Four arms hold each rotor hub in the middle of its guard cage, and this is one of them; the shop needs 120 a year. Take the rotor axis and the hub's mid-plane as datum. The hub is a 3 mm thick disc of 35 mm radius, notched from its rim to 26.5 mm radius to take the arm. At the outer end a flat post lies against the arm's side, with two 3.4 mm holes at 133 mm radius, 11.5 mm above and below the plane.

Motors of 14 mm radius stand on both faces of the hub. Propellers turn above and below, so the arm must stay within 28 mm of the plane and block little air. A pair of rotors lifts 15 N, shared by four arms.

To block little air the arm stands on edge, 3 mm thick. I rout it from phenolic laminate, which is strong both ways in the sheet; the short prongs at the hub would split easily in thin plywood.

Each arm carries 3.75 N. Over the 106 mm from hub to bolts that makes about 400 N mm, or 17 N on each of two bolts 23 mm apart. Bending grows toward the post, so the depth grows too, from 13 mm to 34 mm. Two windows leave chords 3.5 mm deep, which see roughly 7 MPa.

At the inner end a fork 3.1 mm wide and 8.5 mm deep slides over the disc to 26.5 mm radius. Round reliefs at its floor let a router cutter leave square seats. The arm starts at 18 mm radius, 4 mm clear of the motors.

The model, in CadQuery:

```python
"""Spoke, lying flat: x runs outward from the rotor axis, y is the height from the hub's mid-plane, z the thickness."""

import cadquery as cq

LEAD_IN = 0.6  # at the mouth of the fork
POST_W = 13
LAP = POST_W / 2
LAMINATE = 3  # set to the measured sheet before cutting
LAMINATE_SLOT = LAMINATE + 0.1  # play for glue
RELIEF_R = 1.3  # corner reliefs for the router
SPOKE_ROOT, SPOKE_LAP, SPOKE_END = 18, 26.5, 138
SPOKE_H0, SPOKE_H1, CHORD = 6.5, 17, 3.5
SPOKE_WINDOWS = [(38, 75), (80, 116)]
EYE_R, EYE_W, EYE_H = 124, 8, 19
SPOKE_BOLT_R, SPOKE_BOLT_Z = 133, 11.5
M3_CLEAR = 3.4


def plate(points):
    """A plate with a closed outline through (x, y) or (x, y, corner radius)."""
    body = cq.Workplane("XY").polyline([p[:2] for p in points]).close().extrude(LAMINATE)
    for x, y, radius in (p for p in points if len(p) > 2):
        corner = cq.selectors.NearestToPointSelector((x, y, LAMINATE / 2))
        body = body.edges("|Z").edges(corner).fillet(radius)
    return body


def both_halves(points):
    """The upper half of an outline, completed by its mirror image in the x axis."""
    return [*points, *((p[0], -p[1], *p[2:]) for p in reversed(points) if p[1])]


def relieved_notch(depth):
    """A notch in laminate from its floor at the origin along +x, with a lead-in at its mouth and a relief at each corner of its floor."""
    half = LAMINATE_SLOT / 2
    mouth = half + 2 * LEAD_IN
    return (
        cq.Workplane("XY")
        .moveTo(0, -half)
        .lineTo(0, half)
        .threePointArc((RELIEF_R, half + RELIEF_R), (2 * RELIEF_R, half))
        .lineTo(depth - LEAD_IN, half)
        .lineTo(depth + LEAD_IN, mouth)
        .lineTo(depth + LAP + 2, mouth)
        .lineTo(depth + LAP + 2, -mouth)
        .lineTo(depth + LEAD_IN, -mouth)
        .lineTo(depth - LEAD_IN, -half)
        .lineTo(2 * RELIEF_R, -half)
        .threePointArc((RELIEF_R, -half - RELIEF_R), (0, -half))
        .close()
        .extrude(LAMINATE)
    )


def spoke_depth(radius):
    """Half the depth of a spoke at that distance from the rotor axis."""
    return SPOKE_H0 + (SPOKE_H1 - SPOKE_H0) * (radius - SPOKE_ROOT) / (SPOKE_END - SPOKE_ROOT)


spoke = plate(both_halves([(SPOKE_ROOT, SPOKE_H0, 2), (SPOKE_END, SPOKE_H1, 4), (SPOKE_END, SPOKE_BOLT_Z - 4, 2), (SPOKE_BOLT_R, SPOKE_BOLT_Z - 7.5, 3)]))
for span in SPOKE_WINDOWS:
    spoke = spoke.cut(plate(both_halves([(r, spoke_depth(r) - CHORD, 2.5) for r in span])))

eye = cq.Workplane("XY").center(EYE_R, 0).slot2D(EYE_H, EYE_W, 90).extrude(LAMINATE)
fork = relieved_notch(SPOKE_LAP - SPOKE_ROOT).rotate((0, 0, 0), (0, 0, 1), 180).translate((SPOKE_LAP, 0, 0))
bolts = (
    cq.Workplane("XY")
    .pushPoints([(SPOKE_BOLT_R, -SPOKE_BOLT_Z), (SPOKE_BOLT_R, SPOKE_BOLT_Z)])
    .circle(M3_CLEAR / 2)
    .extrude(LAMINATE)
)

result = spoke.cut(eye).cut(fork).cut(bolts)
```
